The pivot hangs from the centre of a steel turntable on a machinery skate and passes the skate's pull, up to 44 kN sideways, into the table, while a separate bearing carries the weight. Downwards from the table's underside, it runs in a dry bush of 40 mm bore from 1.5 to 13.5 mm, and the plate that holds the bush ends at 14 mm; above, the table has a seat 24 mm in diameter and 2.5 mm deep. A washer held by an M10 screw on its lower end must stop the table lifting out, but must not bear when the table tips slightly, and 400 are needed a year.

A short shaft loaded sideways close to its root can be plain S355, which welds to the table. It is turned from bar, and the spigot is turned while the finished journal is gripped, so the two are true to each other.

The journal is 39.8 mm and turns freely in the bush. A 23.94 mm spigot, 2 mm high, only locates it in the seat. The load goes through a weld all round, for which the upper edge has a 4 mm bevel; the weld can be dressed flush so nothing rubs. Shear there is 44,000 N / 450 mm² = 98 N/mm².

The shaft is 16.55 mm long and so ends 2.5 mm below the plate. That play lets the table tip a little before the washer touches. The M10 hole runs right through, and a 1 mm chamfer leads the end into the bush.

The part in OpenSCAD (millimetres):

```openscad
// Pivot.

$fn = 96;

TOP_T = 19.05;
TOP_Z = 165;
TOP_UNDER = TOP_Z - TOP_T;
TABLE_GAP = 2;
TABLE_Z = TOP_Z + TABLE_GAP;
BOSS_H = 7;
PIVOT_D = 39.8;
PIVOT_SPIGOT_D = 23.94;
PIVOT_SPIGOT = 2;
PIVOT_BEVEL = 4;  // the weld fills it, and is dressed flush
PIVOT_L = TABLE_Z - BOSS_H - TOP_UNDER + 2.5;  // the 2.5 below the plate keeps the washer clear when the table tips slightly
PIVOT_BORE_R = 5;
SPIGOT_CHAMFER = 0.3;
BOTTOM_CHAMFER = 1;

module pivot() {
    r = PIVOT_D / 2;
    spigot_r = PIVOT_SPIGOT_D / 2;

    rotate_extrude()
        polygon([
            [PIVOT_BORE_R, -PIVOT_L],
            [r - BOTTOM_CHAMFER, -PIVOT_L],
            [r, -PIVOT_L + BOTTOM_CHAMFER],
            [r, -PIVOT_BEVEL],
            [r - PIVOT_BEVEL, 0],
            [spigot_r, 0],
            [spigot_r, PIVOT_SPIGOT - SPIGOT_CHAMFER],
            [spigot_r - SPIGOT_CHAMFER, PIVOT_SPIGOT],
            [PIVOT_BORE_R, PIVOT_SPIGOT]
        ]);
}

pivot();
```
